Design the case body of a pump drive, 2,000 a year. It encloses two circuit boards, carries 8 W into a 50 °C mounting face and is wiped with alcohol.

Datum: centre of the base at the front end; x across, y back, z up.

- End plates, 100 x 50 x 1.9 mm, close a body 96.2 mm long. Their M3 x 8 countersunk screws sit at x ±44, z 3.5 and 46.5, and at x 0, z 3.5.
- M4 nuts, 7.8 x 20 x 3 mm, enter from the ends and slide along x ±32, at base and top. One may take a 560 N pull.
- A cooling plate 82 mm wide lies inside at z 6.6. M3 x 6 pan screws with 0.4 mm serrated washers reach it from below at x ±21, y 54.1 and 79.1. They earth the case, allow 0.4 mm float and stay inside the base.
- A board 92.6 x 1.6 mm, underside z 11.3, must not swing at its edges.
- Contents reach z 43.

Everything that runs from end to end can be one section, so the body is extruded in 6063-T6, sawn, drilled, tapped and anodised.

The T-slots are 8.2 mm wide and 5 mm deep, with a 5 mm mouth. With 560 N on one nut, the 1.5 mm lips see 280 x 1.4 / (20 x 1.5² / 6) = 52 MPa.

The floor is 6.6 mm thick, up to the cooling plate, and leaves 1.6 mm over the slots. The roof has the same thickness over its slots and thins to 3 mm between them. The side walls are 3 mm.

The end screws get solid metal: M3 threads 7.5 mm deep for 6.1 mm of screw.

Counterbores 7 mm wide leave a 2 mm web, so the clamp screws reach 3.6 mm above the floor and their heads end 1.8 mm inside the base. They stay bare for earthing. The 3.8 mm holes give the float.

The board's guides leave 0.8 mm above and below it, so they steady it without bending it.

CAD program (CadQuery, mm):

```python
"""Housing."""

import cadquery as cq

WIDTH, HEIGHT, DEPTH, CORNER = 100, 50, 100, 2
PLATE = 1.9  # stock sheet
LENGTH = DEPTH - 2 * PLATE
WALL, FLOOR = 3, 6.6  # sides and roof; base, and roof under the slots
SLOT_X, SLOT_W, SLOT_H, MOUTH, LIP, SLOT_R = 32, 8.2, 5, 5, 1.5, 0.2  # T-slots for M4 slot nuts
PORT_X, PORT_Z = 44, 3.5
PORTS = [(x, z) for z in (PORT_Z, HEIGHT - PORT_Z) for x in (-PORT_X, PORT_X)]
PLATE_SCREWS = PORTS + [(0, PORT_Z)]
M3 = 3
M3_CORE = 2.5
TAP_DEPTH, DRILL_DEPTH = 7.5, 10
FLOAT_HOLE = 3.8  # lets the cooling plate float 0.4 on its M3 clamp screws
CLAMP_BORE = 7
CLAMP_WEB = 2
SOCKET_AXIS = 6.3
PUMP_Z = 19.2
BOARD = 1.6
POWER_TOP = PUMP_Z - SOCKET_AXIS
GUIDE_T, GUIDE_PLAY = 2, 0.8
COOLER_Y = 68.5
COOLER_TAPS = [(x, y) for y in (-12.5, 12.5) for x in (-21, 21)]
CLAMPS = [(x, COOLER_Y + y) for x, y in COOLER_TAPS]


def housing_extrusion():
    """The extruded section, x across and z up, along y."""
    inner, roof = WIDTH / 2 - WALL, HEIGHT - FLOOR
    ledge, rib = POWER_TOP - BOARD - GUIDE_PLAY, POWER_TOP + GUIDE_PLAY
    shoulder_x = SLOT_X - SLOT_W / 2 - (FLOOR - SLOT_H)
    # floor, board guides, solid corners for the screws
    half = [(PORT_X, FLOOR), (PORT_X, ledge), (inner, ledge), (inner, rib), (PORT_X, rib), (PORT_X, rib + GUIDE_T),
            (inner, rib + GUIDE_T), (inner, roof), (shoulder_x, roof), (shoulder_x, HEIGHT - WALL)]
    room = (
        cq.Workplane("XZ")
        .polyline(half + [(-x, z) for x, z in reversed(half)])
        .close()
        .extrude(-LENGTH)
        .edges("|Y")
        .fillet(0.5)
    )
    middle = cq.Workplane("XZ", origin=(0, 0, HEIGHT / 2))
    slots = (
        middle.rarray(2 * SLOT_X, HEIGHT - LIP - SLOT_H, 2, 2)
        .rect(SLOT_W, SLOT_H - LIP)
        .extrude(-LENGTH)
        .edges("|Y")
        .fillet(SLOT_R)
    )
    mouths = (
        cq.Workplane("XZ", origin=(0, 0, HEIGHT / 2))
        .rarray(2 * SLOT_X, HEIGHT - LIP, 2, 2)
        .rect(MOUTH, LIP)
        .extrude(-LENGTH)
    )
    return (
        cq.Workplane("XZ", origin=(0, 0, HEIGHT / 2))
        .rect(WIDTH, HEIGHT)
        .extrude(-LENGTH)
        .edges("|Y")
        .fillet(CORNER)
        .cut(slots)
        .cut(mouths)
        .edges("|Y")
        .filter(lambda e: abs(abs(abs(e.Center().x) - SLOT_X) - MOUTH / 2) < 0.01)
        .fillet(SLOT_R)
        .cut(room)
    )


housing = housing_extrusion()
for end in (cq.Plane.named("XZ"), cq.Plane((0, LENGTH, 0), (-1, 0, 0), (0, 1, 0))):
    housing = (
        housing.copyWorkplane(cq.Workplane(end))
        .pushPoints(PLATE_SCREWS)
        .cboreHole(M3_CORE, M3, TAP_DEPTH, DRILL_DEPTH)
    )
housing = (
    housing.copyWorkplane(cq.Workplane("YX"))  # faces down, y first
    .pushPoints([(y - PLATE, x) for x, y in CLAMPS])
    .cboreHole(FLOAT_HOLE, CLAMP_BORE, FLOOR - CLAMP_WEB, FLOOR)
)

result = housing
```
